The forearm of a robot rolls on one crossed roller bearing. I need the part that holds this bearing true to the gear that drives it, and covers the joint.

Heights count forward from the gear housing's front face, angles from horizontal.
- Gear case: 74 mm diameter, 14 mm high, with screw heads up to 17 mm inside that diameter.
- Bearing: outside 95 mm, 15 mm wide, rear face at 26 mm. Its eight M4 screws run back into the housing on an 83 mm circle, the first at 22.5°.
- Forearm: a 93 mm hub turns ahead of the bearing; its shoulder is at 59 mm.
- Four M6 screws behind the face need a straight driver path 12 mm wide at 35°, 145°, 215° and 325°. Its centre is at radius 51 mm at the face and leans out 10°.
- A calibration bush with a 7 mm shank points radially at 270°, height 49 mm. A probe's pin passes through it to the hub.

The bearing sees about 70 N m of tilt. Splashed coolant; 1,200 a year.

Concentricity is the point of this part, so both seats are turned in one chucking from 6061-T6 tube. A 74.04 mm bore fits over the gear's case. At 26 mm it steps out to 95.02 mm for the bearing, whose screws clamp it against that shoulder.

Eight 4.5 mm holes let these screws through to the housing. The 70 N m tilt adds about 4 × 70 / (8 × 0.083) = 420 N to the most loaded one, which an M4 bears easily.

The ring is 104 mm outside and 58 mm long. It runs on past the bearing as a shroud round the forearm's hub, 1 mm short of the shoulder.

Four milled flutes, 12 mm wide and leaning 10°, clear the driver. They leave about 2 mm of wall beside the bearing's rear edge. A flat and a reamed hole at 270° seat the calibration bush. Paint protects the outside.

The part in CadQuery (millimetres):

```python
"""Neck ring. Centres the A4 bearing on the gear's case, and shrouds the forearm's hub."""

import math
import cadquery as cq


def polar(radius, angle):
    return radius * math.cos(math.radians(angle)), radius * math.sin(math.radians(angle))


def bolt_circle(d, count):
    """Evenly spaced holes that straddle the centre line."""
    return [polar(d / 2, (k + 0.5) * 360 / count) for k in range(count)]


LEAD = 0.5  # lead-in chamfer
PLAY = 0.04  # on the diameter of the bore over the gear's case
SLIDING = 0.02
CLEAR = 4.5
ZERO_SHANK = 7

A4_BEARING_D = 95
A4_BEARING_SPOTS = bolt_circle(83, 8)
A4_GEAR_D, A4_GEAR_OUT_FACE = 74, 26

ELBOW_FRONT = 229
A4_X = 266
HOUSING_R = 44.5
HOUSING_ANGLES = (35, 145, 215, 325)
HOUSING_LEAN = 10
POCKET_W = 12
HOUSING_L = A4_X - ELBOW_FRONT
RING_D, RING_L, A4_ZERO_Z = 104, 58, 49
FLUTE_ENDS = [(HOUSING_R + (HOUSING_L + z) * math.tan(math.radians(HOUSING_LEAN)), z) for z in (-1, 42)]  # the screw pockets run out in the neck ring: radius and height

bearing_r = (A4_BEARING_D + SLIDING) / 2
case_r = (A4_GEAR_D + PLAY) / 2

RING_OUTSIDE = [(RING_D / 2, 0), (RING_D / 2, RING_L - LEAD), (RING_D / 2 - LEAD, RING_L)]
RING_INSIDE = [
    (bearing_r + LEAD, RING_L),
    (bearing_r, RING_L - LEAD),
    (bearing_r, A4_GEAR_OUT_FACE),
    (case_r, A4_GEAR_OUT_FACE),
    (case_r, LEAD),
    (case_r + LEAD, 0),
]

ring = cq.Workplane("XZ").polyline(RING_OUTSIDE + RING_INSIDE).close().revolve(360, (0, 0, 0), (0, 1, 0))

# screw holes
ring = ring.cut(cq.Workplane("XY").pushPoints(A4_BEARING_SPOTS).circle(CLEAR / 2).extrude(A4_GEAR_OUT_FACE + 0.5))

# spot face and zero reference seat
zero = cq.Workplane("XZ", origin=(0, 0.4 - RING_D / 2, A4_ZERO_Z))
ring = ring.cut(zero.circle(14 / 2).extrude(1))
ring = ring.cut(zero.circle(ZERO_SHANK / 2).extrude(-((RING_D - A4_BEARING_D) / 2 + 1)))

# screw pockets
(start, low), (end, high) = FLUTE_ENDS
for a in HOUSING_ANGLES:
    run = cq.Vector(*polar(end - start, a), high - low)
    mouth = cq.Workplane("XY", origin=(*polar(start, a), low)).circle(POCKET_W / 2).val()
    ring = ring.cut(cq.Workplane(obj=cq.Solid.extrudeLinear(mouth, [], run)))

result = ring
```
